Behind the elbow of a welding robot there is a round service hole, through which the wrist's leads can be reached. It needs a lid that keeps out dust and splashes and comes off with a hex key. Taking the housing's seat face as zero: the hole is 62 mm across, the seat around it lies in a round recess of 86, and four M4 threads stand on a 73 circle. Leads pass 9 mm inside the seat. Nothing limits the lid on the outside. It carries no load beyond a knock, and sealant will be spread on the seat. Quantity: 300 a year.

With a round hole, a round recess and 300 a year, a lid turned from 6061-T6 bar needs no tooling, and paint finishes it.

It is 85 across, half a millimetre clear of the recess all round. A spigot 3 mm long and 61.9 across finds the hole and stays 6 mm away from the leads. The rim is 7 thick. The screws bear 3 mm above the seat in counterbores, so their 4 mm heads end flush with the rim and catch nothing. An 8 mm counterbore on the 73 circle leaves 2 mm of metal to the edge.

Inside the screws the face rises in a cone to a flat crown 16 mm above the seat. The lid is solid there, which saves a second turned recess at the cost of some weight.

The model, in build123d:

```python
"""Rear lid."""

from typing import NamedTuple
from build123d import *

FRONT, BACK, LEFT, RIGHT, UP, DOWN = (Vector(v) for v in ((1, 0, 0), (-1, 0, 0), (0, 1, 0), (0, -1, 0), (0, 0, 1), (0, 0, -1)))
STOCK = 3
SLIP = 0.02  # play of a close pilot in an H7 bore; the lid's spigot gets five times as much
PITCH = {3: 0.5, 4: 0.7, 5: 0.8, 6: 1, 8: 1.25, 10: 1.5, 12: 1.75, 14: 2, 16: 2}
CLEARANCE = {3: 3.4, 4: 4.5, 5: 5.5, 6: 6.6, 8: 9, 10: 11, 12: 13.5, 14: 15.5, 16: 18}
SPOT_FACE = {3: 6.5, 4: 8, 5: 10, 6: 11, 8: 15, 10: 18, 12: 20, 14: 24, 16: 28}


def facing(point, way, x=None):
    """A place at the point, with its z along the way."""
    return Plane(Vector(point), x or (UP if abs(way.X) > 0.9 else FRONT), way).location


def at(place, *point):
    return (place * Pos(*point)).position


def along(place, way):
    return at(place, *way) - place.position


def ring(centre, way, pcd, count, start=0):
    return [at(facing(centre, way) * Rot(0, 0, start + k * 360 / count), pcd / 2, 0, 0) for k in range(count)]


class Bolts(NamedTuple):
    """Like screws: where their heads bear, the way the heads look, thread, length, and what they clamp."""
    heads: list
    way: Vector
    d: float
    length: float
    grip: float
    fine: float = 0

    @property
    def pitch(self):
        return self.fine or PITCH[self.d]

    @property
    def mouths(self):
        return [Vector(p) - self.way * self.grip for p in self.heads]

    @property
    def thread(self):
        return self.length - self.grip + 2 * self.pitch

    @property
    def core(self):
        return round(self.d - self.pitch + 0.001, 1)

    @property
    def drilled(self):
        return self.thread + 2 * self.pitch

    def moved(self, place):
        return self._replace(heads=[at(place, *p) for p in self.heads], way=along(place, self.way))


def polygon(plane, points):
    with BuildSketch(plane) as sketch:
        Polygon(*points, align=None)
    return sketch.sketch


def turned(profile, place=Location(), mode=Mode.ADD):
    """Revolves a profile of (radius, height) about the z of a place."""
    revolve(polygon(Plane(place * Plane.XZ.location), profile), Axis(place), mode=mode)


def sink(points, way, profile):
    """Cuts a turned hole at each point."""
    with BuildPart() as tool:
        turned(profile)
    with Locations(*[facing(p, way) for p in points]):
        add(tool.part, mode=Mode.SUBTRACT)


def clearance(bolts, sunk=0, over=STOCK):
    """Clearance holes; with a counterbore or spot face that clears so high over the heads' seat."""
    r, wide = CLEARANCE[bolts.d] / 2, SPOT_FACE[bolts.d] / 2
    top = [(r, 0), (wide, 0), (wide, sunk), (0, sunk)] if sunk else [(r, over), (0, over)]
    sink(bolts.heads, bolts.way, [(0, -bolts.grip - 0.5), (r, -bolts.grip - 0.5), *top])


class Lid(NamedTuple):
    """A turned, domed lid on a spigot; its seat is z = 0."""
    d: float
    spigot: float
    pcd: float
    rim: float
    crown: float

    @property
    def bolts(self):
        return Bolts(ring((0, 0, 3), UP, self.pcd, 4, 45), UP, 4, 12, 3)


LID_SPIGOT_L = 3
REAR_LID = Lid(85, 62, 73, 7, 16)


def lid_profiles(lid):
    """The face, from the crown out, and the back, from the spigot out."""
    r, spigot = lid.d / 2, (lid.spigot - 5 * SLIP) / 2
    flat = lid.pcd / 2 - 6
    return ([(flat - 9, lid.crown), (flat, lid.rim), (r - 1, lid.rim), (r, lid.rim - 1), (r, 0)], [(spigot - 0.5, -LID_SPIGOT_L), (spigot, 0.5 - LID_SPIGOT_L), (spigot, 0)])


size = REAR_LID

face, back = lid_profiles(size)
with BuildPart() as part:
    turned([(0, size.crown), *face, *back[::-1], (0, -LID_SPIGOT_L)])
    clearance(size.bolts, 6)

result = part.part
```
